We need a threaded seat for the rubber dampers that carry a measuring machine's stone table. Each damper is 50 mm across and stands on the top face of a 3 mm mild steel plate. Its M10 stud, 28 mm long, points down through a 20.3 mm hole in that plate.

Take the plate's underside as datum. Below it there is at least 30 mm of free height and 60 mm of width. The damper must sit flat on the plate, so nothing may stand above it. Worst load is 1,800 N down, plus side loads when the machine is rolled over a sill. The plate belongs to a steel frame that is painted once complete. The seat must never turn when a damper is changed from above. 800 a year.

Three millimetres of plate would hold only two turns of an M10 thread, so the stud needs a thicker seat that can't turn. I weld a boss under the plate. That calls for mild steel, and a round part with one central thread is turned from bar and parted off.

The body is 36 mm across and 18 mm high. It fits the 60 mm width with 12 mm a side for the weld. A 20 mm spigot enters the 20.3 mm hole and centres the boss without a jig. It is 2.5 mm high, not the plate's full 3 mm: such sheet can be 0.2 mm thin, and a 3 mm spigot would then stand 0.2 mm proud and the damper would rock on it. At 2.5 mm it stays 0.3 mm below the top of even that sheet.

The M10 thread runs through all 20.5 mm, twice the stud's diameter. The 28 mm stud comes out 7 mm below, inside the free height. The body's lower edge and the spigot's tip carry 0.5 mm chamfers.

The model, in CadQuery:

```python
"""Damper boss."""

import cadquery as cq

PLATE_T, SPIGOT_SUNK = 3, 0.5  # the spigot stays below the plate's top, even on sheet that is 0.2 thin
BOSS_D, BOSS_H, BOSS_SPIGOT = 36, 18, 20
LEAD_IN = 0.5


def boss(thread, spigot):
    return (
        cq.Workplane("XY")
        .circle(BOSS_D / 2)
        .extrude(-BOSS_H)
        .faces("<Z")
        .edges()
        .chamfer(LEAD_IN)
        .faces(">Z")
        .workplane(origin=(0, 0, 0))
        .circle(BOSS_SPIGOT / 2)
        .extrude(spigot)
        .faces(">Z")
        .edges()
        .chamfer(LEAD_IN)
        .faces(">Z")
        .workplane(origin=(0, 0, 0))
        .hole(thread)
    )


result = boss(10, PLATE_T - SPIGOT_SUNK)
```
